A steel cover strip, 8 × 0.15 mm, has to climb through a tunnel in a moving aluminium yoke without rubbing on metal. Design the piece that carries it. Datum: the tunnel floor's top at the yoke's middle; x along.

- The floor lies in a channel 6.2 mm wide. It ends at x = ±28.4 in the middle and, through a hollow round end, at about ±29.7 at the channel's walls. Beyond that it is open below.
- Metal ledges beside the channel reach 0.7 mm up. Metal above the strip's edges begins at 1.9 mm. Over the channel itself the tunnel is open, 6.2 mm wide, up to its roof at 3.1 mm.
- Outside the yoke, from x = ±58, the strip lies flat at 2.2 mm below the floor.
- Bending stress in the strip: at most 250 MPa, as it flexes on every stroke.
- The piece must stay put at 2 m/s in both directions, with no room for screws.
- 2,000 a year.

Acetal slides well on steel without oil, and a small moulding gives the curved ends directly.

The flat middle is 1 mm thick, which lifts the strip 0.3 mm clear of the ledges and leaves room above it. From x = ±28 the top curves down at a radius just under 70 mm, out to x = ±41. The strip follows that curve, and its stress is 200,000 × 0.15 / (2 × 70) = 214 MPa.

The slide holds itself. Under each end a hook reaches 1 mm down past the end of the tunnel's floor, starting at x = ±29.8. That is about 0.2 mm beyond the floor at the slide's edges, so the slide drops in freely and then cannot travel either way. The strip keeps it down: its top lies at 1.15 mm, so its edges meet the metal at 1.9 mm after a rise of 0.75 mm, and the hooks need 1 mm to come free. It is 6 mm wide in the 6.2 mm channel.

CAD program (FreeCAD, mm):

```python
"""Strip slide. Carries the cover strip through the yoke, clear of the metal; its ends are curved to the strip's bend, and hook over the tunnel's floor. The top of that floor, the brief's datum, lies at z = 43.2."""

import math
import FreeCAD as App
import Part
from FreeCAD import Vector

BED_Z = 41
STRIP_T = 0.15
STRIP_RISE, STRIP_RAMP, STRIP_BEND = 3.2, (35.5, 50.5), 70  # its way through a yoke, at 210 MPa of bending
KEEL_Z = 43.2
SLIDE_W, SLIDE_STOP, SLIDE_TIP, SLIDE_HOOK = 6, 29.8, 41, 1

top, under, r = BED_Z + STRIP_RISE, KEEL_Z - SLIDE_HOOK, STRIP_BEND - STRIP_T / 2
crest = STRIP_RAMP[0] - STRIP_BEND * math.tan(math.atan2(STRIP_RISE, STRIP_RAMP[1] - STRIP_RAMP[0]) / 2)
tip = (SLIDE_TIP, top - r + math.sqrt(r**2 - (SLIDE_TIP - crest) ** 2))
half = math.asin((SLIDE_TIP - crest) / r) / 2
mid = (crest + r * math.sin(half), top - r + r * math.cos(half))  # halfway along the curved end


def point(x, z):
    return Vector(x, -SLIDE_W / 2, z)


right = [tip, (SLIDE_TIP, under), (SLIDE_STOP, under), (SLIDE_STOP, KEEL_Z)]
left = [(-x, z) for x, z in reversed(right)]
edges = Part.makePolygon([point(x, z) for x, z in right + left]).Edges
edges += [
    Part.Arc(point(-tip[0], tip[1]), point(-mid[0], mid[1]), point(-crest, top)).toShape(),
    Part.LineSegment(point(-crest, top), point(crest, top)).toShape(),
    Part.Arc(point(crest, top), point(*mid), point(*tip)).toShape(),
]
slide = Part.Face(Part.Wire(edges)).extrude(Vector(0, SLIDE_W, 0))

result = slide
Part.show(result)
```
